- This part closes a micro servo's gear room and holds the upper ends of two shafts. Datum: X from mid-length, Z from the servo's base, mm.
- Seat: rim at Z 18.7, 27.6 × 13.2, with lips 0.5 high, 25.54 × 11.14 outside.
- Four 1.4 screws come up at X ±12.1, Y ±4.95, to Z 22.9.
- Output at X 6.65: journal 6.0, about 50 N sideways, shoulder top Z 27.95, wheel radius 5.42 to Z 26.95. A lug, 38° wide and 5.3 in radius, reaches Z 27.9. It must stop 95° each way from +X, with 52 N.
- Pin at X −0.1: 1.2, tip at Z 28.9, 34 N sideways. The gear on it ends at Z 27.05; its wheel, radius 5.34, ends at Z 22.35.
- Motor shaft at X −6.2 ends at Z 19.7.
- A steering arm passes at Z 30.
- A 6 × 10 label goes on top.
- Dust and damp; 200,000 a year.

Both shafts need their upper seats in one stiff piece, so the cover is a single injection moulding in PBT-GF30. The output runs directly in a 6.12 mm hole, which saves a bought bearing. A ring 0.25 mm high lengthens it to 1.25 mm.

The pin's socket is size for size and starts at Z 27.1, so 1.8 mm of the tip is held: 34 N gives under 20 MPa. It ends at Z 29.0, level with the deck, so a 0.5 mm boss closes it. That boss, at Z 29.5, is the highest point under the arm.

Toward the motor the gears end lower, so the deck drops to Z 25.9 and only a round lobe stays high over the pin. The label's recess lies on this low deck.

The side walls are scalloped to a radius of 5.6 mm to clear the output wheel. Two ribs under the ceiling, with faces 114° from +X, stop the lug's flanks at 95° of travel. The screws reach 4.2 mm into 1.2 mm pilots and form their own threads.

CAD program (FreeCAD, mm):

```python
"""Gear cover."""

import FreeCAD as App
import Part
from FreeCAD import Vector
from math import atan2, cos, radians, sin, tan

CASE_L, CASE_T, CORNER_R = 27.8, 13.4, 0.7  # at the lower seam, where the case is widest
DRAFT = 0.5
WALL = 1.0
LOWER_SEAM, UPPER_SEAM, LOW_DECK, HIGH_DECK = 6.0, 18.7, 25.9, 29.0
EDGE_R = 0.3
BLEND_R = 0.15
INSIDE_R = 0.25
OUTPUT_PLAY = 0.12
OUTPUT_X = 6.65
GEAR_CENTRES = 6.75
PIN_X = OUTPUT_X - GEAR_CENTRES
TRAVEL = 90  # each way from centre, for pulses of 0.5 to 2.5 ms
OVERTRAVEL = 5  # on to the lug's stops
STEP_X, CROWN_CHAMFER = -0.5, 0.8
LOBE_D = 8.3
BOSS_D, BOSS_H = 2.5, 0.5
RING_D, RING_H = 8.6, 0.25
SHOULDER_STEP = 0.1  # the shoulders lie this far under the pad
SLOPE_X, SLOPE_DROP = -4.7, 1.9  # and fall from here to the motor end
PAD_W, PAD_END_X, PAD_LEAN = 12.1, -11.9, 30  # the level pad between the shoulders
LABEL_X, LABEL_L, LABEL_W, LABEL_DEPTH = -8.0, 6.9, 11.2, 0.12
DIMPLE_D, DIMPLE_DEPTH, PIP_D = 2.4, 0.25, 0.7
LOW_CEILING, HIGH_CEILING = LOW_DECK - 1.2, HIGH_DECK - WALL
WHEEL_ROOM_R = 5.6  # the side walls are scalloped to this round the output's axis
SOCKET_BOSS_D, SOCKET_BOSS_Z, SOCKET_END = 2.8, 27.1, 29.0  # takes the pin's tip size for size: 17 MPa at stall
STOP_INNER_R, STOP_OUTER_R, STOP_ANGLE, STOP_H = 3.55, 6.5, 20, 0.85  # 52 N at stall on 1.3 mm2 of the lug
SCREW_X, SCREW_Y = 12.1, 4.95
PILOT_D = 1.2
PILOT_DEPTH = 4.8
POST_R = 1.5
SCREWS = [(i * SCREW_X, j * SCREW_Y) for i in (-1, 1) for j in (-1, 1)]
BORE_LEAD = 0.15
PIN_D = 1.2
SPLINE_D = 6.0
LUG_ANGLE = 38
SLOPE = tan(radians(DRAFT))
UP = Vector(0, 0, 1)


def polar(radius, angle):
    return Vector(radius * cos(radians(angle)), radius * sin(radians(angle)), 0)


def arc(x, y, z, radius, start, end):
    """A level arc round (x, y), drawn from the start angle to the end angle."""
    centre = Vector(x, y, z)
    points = [centre + polar(radius, angle) for angle in (start, (start + end) / 2, end)]
    return Part.Arc(*points).toShape()


def rounded_rectangle(x0, x1, width, radius, z):
    x_low, x_high, y = x0 + radius, x1 - radius, width / 2 - radius
    centres = [(x_high, y), (x_low, y), (x_low, -y), (x_high, -y)]
    arcs = [arc(cx, cy, z, radius, 90 * i, 90 * i + 90) for i, (cx, cy) in enumerate(centres)]
    edges = []
    for this, following in zip(arcs, arcs[1:] + arcs[:1]):
        edges += [this, Part.makeLine(this.Vertexes[-1].Point, following.Vertexes[0].Point)]
    return Part.Wire(edges)


def case_size(z, inset=0.0):
    """Length and thickness of the drafted case at height z."""
    less = 2 * (abs(z - LOWER_SEAM) * SLOPE + inset)
    return CASE_L - less, CASE_T - less


def case_plan(z, inset=0.0, start=None, end=None, radius=None):
    """The case's outline at height z; start and end cut it short along X."""
    length, width = case_size(z, inset)
    x0, x1 = -length / 2 if start is None else start, length / 2 if end is None else end
    return rounded_rectangle(x0, x1, width, radius or CORNER_R - (CASE_T - width) / 2, z)


def room_plan(z):
    """The room inside the walls at height z, less the four screw posts."""
    post = POST_R + (z - UPPER_SEAM) * SLOPE
    length, width = case_size(z, WALL)
    a, b = length / 2, width / 2
    x, y = SCREW_X - post, SCREW_Y - post
    side = [(x, SCREW_Y), (x, b), (-x, b), (-x, SCREW_Y)]
    end = [(-SCREW_X, y), (-a, y), (-a, -y), (-SCREW_X, -y)]
    edges = []
    for s in (1, -1):
        turn = 180 + 90 * s
        edges.append(arc(s * SCREW_X, s * SCREW_Y, z, post, turn, turn - 90))
        edges += Part.makePolygon([Vector(s * px, s * py, z) for px, py in side]).Edges
        turn = 90 - 90 * s
        edges.append(arc(-s * SCREW_X, s * SCREW_Y, z, post, turn, turn - 90))
        edges += Part.makePolygon([Vector(s * px, s * py, z) for px, py in end]).Edges
    return Part.Wire(edges)


def prism(points, reach):
    """A profile of (x, z) points, extruded so far each way along Y."""
    corners = [Vector(x, -reach, z) for x, z in points]
    return Part.Face(Part.makePolygon(corners + corners[:1])).extrude(Vector(0, 2 * reach, 0))


def sector(z, inner, outer, start, end, x=0.0):
    centre = Vector(x, 0, z)
    return Part.Face(Part.Wire([
        arc(x, 0, z, outer, start, end),
        Part.makeLine(centre + polar(outer, end), centre + polar(inner, end)),
        arc(x, 0, z, inner, end, start),
        Part.makeLine(centre + polar(inner, start), centre + polar(outer, start)),
    ]))


def lead_in(x, y, z, diameter, size, way):
    """The cone that chamfers a hole's mouth at height z; way is +1 if the mouth looks up."""
    return Part.makeCone(diameter / 2, diameter / 2 + size, size, Vector(x, y, z - way * size), Vector(0, 0, way))


half_l = case_size(LOW_DECK)[0] / 2
crown, shoulder = HIGH_DECK - CROWN_CHAMFER, LOW_DECK - SHOULDER_STEP

# Low end, with its sloping shoulders
cover = Part.makeLoft([case_plan(z, end=OUTPUT_X) for z in (UPPER_SEAM, shoulder)], True, True)
fall = SLOPE_DROP / (half_l + SLOPE_X)
cover = cover.cut(prism([(SLOPE_X, shoulder), (-CASE_L, shoulder),
                         (-CASE_L, shoulder - fall * (CASE_L + SLOPE_X))], CASE_T)).removeSplitter()
top_edges = [e for e in cover.Edges if e.BoundBox.ZMin > shoulder - 2 * SLOPE_DROP
             and abs(e.CenterOfMass.x - SLOPE_X) > 0.01]
cover = cover.makeFillet(EDGE_R, top_edges)

# Level pad, which runs on to the step
foot, heel = shoulder - SLOPE_DROP - 0.2, STEP_X + WALL
toe = PAD_END_X - (LOW_DECK - foot) * tan(radians(PAD_LEAN))
pad = prism([(toe, foot), (heel, foot), (heel, LOW_DECK), (PAD_END_X, LOW_DECK)], PAD_W / 2)
pad = pad.makeFillet(0.2, [e for e in pad.Edges
                           if e.CenterOfMass.z > foot + 0.1 and e.CenterOfMass.x < heel - 0.1])
cover = cover.fuse(pad).removeSplitter()

# High deck and lobe, both with a chamfered crown
high_deck = Part.makeLoft([case_plan(z, start=STEP_X + (z - LOW_DECK) * SLOPE) for z in (UPPER_SEAM, crown)]
                          + [case_plan(HIGH_DECK, CROWN_CHAMFER, start=STEP_X + CROWN_CHAMFER, radius=0.45)],
                          True, True)
cover = cover.fuse(high_deck).removeSplitter()

upper = LOBE_D / 2 - (crown - LOW_CEILING) * SLOPE
axis_low, axis_high = Vector(PIN_X, 0, LOW_CEILING), Vector(PIN_X, 0, HIGH_DECK)
lobe_base = Vector(PIN_X + LOBE_D / 2, 0, LOW_CEILING)
corner = Vector(PIN_X + upper, 0, crown)
rim = Vector(PIN_X + upper - CROWN_CHAMFER, 0, HIGH_DECK)
down, inward = (lobe_base - corner).normalize(), (rim - corner).normalize()
half_turn = radians(45 - DRAFT) / 2
round_start = corner + down * (2 * EDGE_R * tan(half_turn))
round_middle = corner + (down + inward).normalize() * (2 * EDGE_R * (1 / cos(half_turn) - 1))
round_end = corner + inward * (2 * EDGE_R * tan(half_turn))
profile = Part.Wire(Part.makePolygon([axis_high, axis_low, lobe_base, round_start]).Edges
                    + [Part.Arc(round_start, round_middle, round_end).toShape()]
                    + Part.makePolygon([round_end, rim, axis_high]).Edges)
lobe = Part.Face(profile).revolve(Vector(PIN_X, 0, 0), UP, 360)
cover = cover.fuse(lobe).removeSplitter()

creases = [e for e in cover.Edges if e.CenterOfMass.z > LOW_DECK + 0.1 and e.BoundBox.ZLength > 0.05
           and STEP_X - 0.1 < e.CenterOfMass.x < STEP_X + CROWN_CHAMFER
           and 3 < abs(e.CenterOfMass.y) < LOBE_D / 2]
cover = cover.makeFillet(EDGE_R, creases)
lobe_foot = [e for e in cover.Edges if abs(e.CenterOfMass.z - LOW_DECK) < 0.01
             and abs(e.CenterOfMass.x - PIN_X) < LOBE_D / 2 and abs(e.CenterOfMass.y) < LOBE_D / 3]
cover = cover.makeFillet(BLEND_R, lobe_foot)

# Boss over the pin, ring round the output
for x, diameter, height, radius in ((PIN_X, BOSS_D, BOSS_H, 0.35), (OUTPUT_X, RING_D, RING_H, 0.2)):
    disc = Part.makeCylinder(diameter / 2, height, Vector(x, 0, HIGH_DECK))
    disc = disc.makeFillet(radius, [e for e in disc.Edges if e.CenterOfMass.z > HIGH_DECK + 0.9 * height])
    cover = cover.fuse(disc).removeSplitter()

# Label recess, with its dimple
floor = LOW_DECK - LABEL_DEPTH
label = Part.Face(rounded_rectangle(LABEL_X - LABEL_L / 2, LABEL_X + LABEL_L / 2, LABEL_W, 0.25, LOW_DECK))
cover = cover.cut(label.extrude(Vector(0, 0, -LABEL_DEPTH)))
run = (DIMPLE_D - PIP_D) / 2
dish_r = (run ** 2 + DIMPLE_DEPTH ** 2) / (2 * DIMPLE_DEPTH)
half_turn = atan2(DIMPLE_DEPTH, run)
dish_start = Vector(LABEL_X + PIP_D / 2, 0, floor - DIMPLE_DEPTH)
dish_middle = dish_start + Vector(dish_r * sin(half_turn), 0, dish_r * (1 - cos(half_turn)))
dish_end = Vector(LABEL_X + DIMPLE_D / 2, 0, floor)
dish = Part.Wire([Part.Arc(dish_start, dish_middle, dish_end).toShape()]
                 + Part.makePolygon([dish_end, Vector(LABEL_X + PIP_D / 2, 0, floor), dish_start]).Edges)
cover = cover.cut(Part.Face(dish).revolve(Vector(LABEL_X, 0, 0), UP, 360))

# Gear chamber: its ceiling follows the outside
chamber = Part.makeLoft([room_plan(z) for z in (UPPER_SEAM, HIGH_CEILING)], True, True)
chamber = chamber.cut(prism([(-CASE_L / 2, LOW_CEILING - 3.2), (PAD_END_X + 0.7, LOW_CEILING),
                             (STEP_X + WALL, LOW_CEILING), (STEP_X + WALL + 0.1, HIGH_DECK),
                             (-CASE_L / 2, HIGH_DECK)], CASE_T))
chamber = chamber.fuse(Part.makeCone(LOBE_D / 2 - WALL, LOBE_D / 2 - WALL - 0.3, HIGH_CEILING - LOW_CEILING,
                                     Vector(PIN_X, 0, LOW_CEILING))).removeSplitter()
chamber = chamber.makeFillet(INSIDE_R, [e for e in chamber.Edges if e.CenterOfMass.z > HIGH_CEILING - 0.001])
cover = cover.cut(chamber)
depth = HIGH_CEILING - STOP_H - UPPER_SEAM
cover = cover.cut(Part.makeCone(WHEEL_ROOM_R + depth * SLOPE, WHEEL_ROOM_R, depth, Vector(OUTPUT_X, 0, UPPER_SEAM)))

# Stops for the output's lug
stop_at = TRAVEL + OVERTRAVEL + LUG_ANGLE / 2
for start in (stop_at, -stop_at - STOP_ANGLE):
    stop = sector(HIGH_CEILING - STOP_H, STOP_INNER_R, STOP_OUTER_R, start, start + STOP_ANGLE, OUTPUT_X)
    cover = cover.fuse(stop.extrude(Vector(0, 0, STOP_H + 0.1))).removeSplitter()

# Socket for the pin's tip, and the output's bearing
socket = Vector(PIN_X, 0, SOCKET_BOSS_Z)
cover = cover.fuse(Part.makeCylinder(SOCKET_BOSS_D / 2, HIGH_CEILING - SOCKET_BOSS_Z, socket)).removeSplitter()
cover = cover.cut(Part.makeCylinder(PIN_D / 2, SOCKET_END - SOCKET_BOSS_Z, socket))
cover = cover.cut(lead_in(PIN_X, 0, SOCKET_BOSS_Z, PIN_D, BORE_LEAD, -1))
cover = cover.cut(Part.makeCylinder((SPLINE_D + OUTPUT_PLAY) / 2, 2 * WALL, Vector(OUTPUT_X, 0, HIGH_CEILING)))
cover = cover.cut(lead_in(OUTPUT_X, 0, HIGH_CEILING, SPLINE_D + OUTPUT_PLAY, 0.1, -1))

# Pilots for the case screws, which core the tall posts out
for x, y in SCREWS:
    pilot_depth = PILOT_DEPTH + (HIGH_DECK - LOW_DECK) * (x > STEP_X)
    cover = cover.cut(Part.makeCylinder(PILOT_D / 2, pilot_depth, Vector(x, y, UPPER_SEAM)))
    cover = cover.cut(lead_in(x, y, UPPER_SEAM, PILOT_D, 0.2, -1))

result = cover.removeSplitter()
Part.show(result)
```
